Two optical units stand over a microplate on identical tubes, so 800 a year are needed. Each tube fixes into an M22x1 thread in a 6.35 mm bench plate and holds an 18 mm lens, 4 mm thick, whose lower face must lie 6 mm below the bench's top face. One tube carries a read head with an M22x1 female thread, its underside 60 mm above the bench and a 3 mm lock ring beneath it; users pull on that head sideways with up to 10 N, 85 mm above the bench. The other carries a lamp with the same thread, 12 mm deep, seated 56 mm above the bench.

The same tube has to suit both units, so its upper thread is made for the more demanding one. It is 10 mm long: 4 mm of room for the lock ring and 6 mm in the read head. The lamp's 12 mm thread swallows all of it and seats on the 56 mm body.

I turn it from 6061, 28.6 mm outside with a 15.9 mm bore. The lower spigot is 6 mm long, and a seat 18.1 mm wide and 4 mm deep in its end puts the lens at the height asked for, against a 1.1 mm shoulder. The seat is open below, so the lens is glued in; the 0.05 mm gap round it takes the glue. Beside the lens about 1.3 mm of wall is left under the thread; 10 N at 85 mm gives some 2 MPa there. A relief at each shoulder lets the neighbours seat flat. The finish is black anodising.

The part in build123d (millimetres):

```python
"""Lens barrel."""

from build123d import *

TUBE_D = 28.575
TUBE_BORE = 15.875
LENS_D = 18
BARREL_L = 56
BARREL_THREAD = 22
SPIGOT = 6
RING_ROOM = 4
RELIEF = 0.9
NECK = 1.3
LOW = (Align.CENTER, Align.CENTER, Align.MIN)
CUT = Mode.SUBTRACT


def discs(*steps, mode=Mode.ADD):
    """Cylinders along z in the part that is being built: (diameter, from, to)."""
    for d, z0, z1 in steps:
        with Locations((0, 0, z0)):
            Cylinder(d / 2, z1 - z0, align=LOW, mode=mode)


foot = SPIGOT
length = BARREL_L
thread = BARREL_THREAD
spigot = SPIGOT + RING_ROOM

with BuildPart() as part:
    discs((TUBE_D, 0, length), (BARREL_THREAD - NECK, -RELIEF, 0), (BARREL_THREAD, -foot, -RELIEF),
          (thread - NECK, length, length + RELIEF), (thread, length + RELIEF, length + spigot))
    rims = part.edges().filter_by(GeomType.CIRCLE).sort_by(Axis.Z)
    chamfer([rims[0], rims[-1]], 0.5)
    Hole(TUBE_BORE / 2)
    with Locations((0, 0, -foot)):
        Cylinder(LENS_D / 2 + 0.05, 4, align=LOW, mode=CUT)

result = part.part
```
